A small steering servo needs a name label on top of its plastic cover, where fingers, dust and cleaning cloths reach it. From the middle of the case, with x towards the output, the flat top runs from x −14 to 10.5 and to about 10 mm either side of the centre line. Three round features rise from it: a 4 mm bump at (−11.4, 0), a 3.4 mm bump at (−5.4, 3.7) and a 13 mm collar at (10.5, 0), each with a blend of up to 0.4 mm at its foot. The cover can have a recess 0.15 mm deep, cut to follow the label's outline. 20,000 are needed a year.

The largest clear area lies on the side of the centre line away from the second bump, so the label goes there. It spans 23.3 × 10.6 mm and is die-cut from adhesive PET film, which allows any outline for the price of a simple cutter.

The film is 0.15 mm thick, so it lies flush in its recess and fingers find no edge to lift. Arcs cut round the first bump and the collar keep 0.9 mm from each, so the film never climbs a blend and peels. The upper edge, at y 1.2, passes below the second bump. The corners have a 0.6 mm radius, because sharp ones lift first.

The model, in build123d:

```python
"""Label."""

from build123d import *

COLLAR_D = 13
FAR_BUMP_D = 4
LABEL_X, LABEL_Y, LABEL_STEP_Y = (-13.3, 10), (-9.4, 1.2), -2.9
LABEL_MARGIN = 0.9
LABEL_T = 0.15
OUTPUT = (10.5, 0)
FAR = (-11.4, 0)


def label_plan(grow=0.0):
    """The label keeps clear of the far bump and the collar."""
    with BuildSketch(mode=Mode.PRIVATE) as plan:
        (x0, x1), (y0, y1) = LABEL_X, LABEL_Y
        Polygon((x0, y0), (x1, y0), (x1, y1), (FAR[0], y1), (FAR[0], LABEL_STEP_Y), (x0, LABEL_STEP_Y), align=None)
        with Locations(FAR):
            Circle(FAR_BUMP_D / 2 + LABEL_MARGIN, mode=Mode.SUBTRACT)
        with Locations(OUTPUT):
            Circle(COLLAR_D / 2 + LABEL_MARGIN, mode=Mode.SUBTRACT)
        fillet([v for v in plan.vertices() if abs(v.X - FAR[0]) > 0.1], 0.6)
        if grow:
            offset(amount=grow)
    return plan.sketch


with BuildPart() as label:
    extrude(label_plan(), LABEL_T, dir=(0, 0, 1))

result = label.part
```
